A laser welding head hangs to one side of a robot's wrist, and this piece joins it to the tool flange; 300 are made a year. The flange is 63 across, with four M6 threads and a 6 mm dowel on a 50 circle; levels count down from its face, and the wrist's fixed barrel, 99 across, ends 16 above it. The head's upright back plate meets the piece 50 from the flange's axis, with four M6 screws at level 96, at 14 and 42 to each side, and dowels at 28, while a brace 20 thick is screwed up from below on the axis, at level 107. The wrist can load it with 107 N m; fibre and hoses have to be tied to it, and spatter flies about. The barrel's rim has a notch 5 wide on the side away from the back plate; this piece needs a like notch facing it, so that a blade laid into both finds the flange's zero.

The piece must be stiff between two faces at right angles, and light, since it counts against the wrist's payload. I mill it from a 6061 block of 100 x 120 x 120, then tumble and anodise it.

Two pockets from below, 80 x 42 and 97 deep, take out 1.7 of 3.9 kg. Between them stays a 20 mm web on the axis, which takes the brace's screw. The walls are 8 and 10; the 10 mm one gives the back plate's screws their full thread. Corners of 10.5 radius let a stout cutter reach the pockets' floors.

The top takes the flange in a seat 13 deep, so the rim centres it, and stays 3 clear of the wrist's barrel. Below the flange 10 mm remain, and the four M6 go up through the pockets. The flange's dowel stands in a slot and only sets the angle. Four M6 threads above the back plate hold the fibre's and hoses' strain relief.

The model, in CadQuery:

```python
"""Adapter block. z = 0 lies 105 above the flange's face, so level 96 is z = -201; the back plate meets the piece at x = 50."""

import cadquery as cq

PITCH = 1  # metric coarse
CLEAR = 6.6  # clearance holes
LEAD = 0.5  # lead-in chamfer of bores, spigots and shaft ends
DOWEL_SLOT = 1

FLANGE = 105  # from z = 0, the axis on which the wrist bends, down to the flange's face
NOTCH = 2.5  # half the width of the zeroing notch; a blade laid into it and the notch in the wrist's barrel finds the flange's zero
FLANGE_RIM = 63  # the tool flange is ISO 9409-1-50-4-M6
ADAPTER_TOP, ADAPTER_LOW, ADAPTER_FRONT = -92, -212, 50
POCKET_TOP = -FLANGE - 10

top = cq.Workplane("XY", origin=(0, 0, ADAPTER_TOP))
flange = cq.Workplane("XY", origin=(0, 0, -FLANGE))
low = cq.Workplane("XY", origin=(0, 0, ADAPTER_LOW))
front = cq.Workplane("YZ", origin=(ADAPTER_FRONT, 0, 0))  # local coordinates are (y, z)

# block with the flange seat
piece = (
    low.box(2 * ADAPTER_FRONT, 120, ADAPTER_TOP - ADAPTER_LOW, centered=(True, True, False))
    .faces(">Z").workplane(origin=(0, 0, ADAPTER_TOP))
    .hole(FLANGE_RIM, ADAPTER_TOP + FLANGE)
    .faces(">Z").edges("%CIRCLE").chamfer(LEAD)
)

# adapter screw holes and tool dowel slot
piece = piece.cut(flange.polarArray(25, 45, 360, 4).circle(CLEAR / 2).extrude(POCKET_TOP + FLANGE))
piece = piece.cut(flange.center(25, 0).slot2D(6 + DOWEL_SLOT, 6).extrude(-8))

# zeroing notch
piece = piece.cut(top.center(-51, 0).slot2D(10, 2 * NOTCH).extrude(-6))

# pockets
piece = piece.cut(
    low.pushPoints([(0, -31), (0, 31)]).rect(80, 42)
    .extrude(POCKET_TOP - ADAPTER_LOW)
    .edges("|Z").fillet(10.5)
)

# gusset tie thread; the tapping drill goes three pitches further
piece = piece.cut(low.circle(3).extrude(14))
piece = piece.cut(low.circle((6 - PITCH) / 2).extrude(14 + 3 * PITCH))

# head plate screw threads
piece = piece.cut(front.pushPoints([(y, -201) for y in (-42, -14, 14, 42)]).circle(3).extrude(-16))

# head plate dowels: they set the back plate's place on this piece
piece = piece.cut(front.center(-28, -201).circle(3).extrude(-7))
piece = piece.cut(front.center(-28, -201).circle(2.9).extrude(-8))  # the drill before a reamer goes 1 further
piece = piece.cut(front.center(28, -201).slot2D(6 + DOWEL_SLOT, 6).extrude(-7))

# strain relief threads
strain_relief = [(y, z) for y in (-53, 53) for z in (-110, -170)]
piece = piece.cut(front.pushPoints(strain_relief).circle(3).extrude(-9))
piece = piece.cut(front.pushPoints(strain_relief).circle((6 - PITCH) / 2).extrude(-9 - 3 * PITCH))

result = piece
```
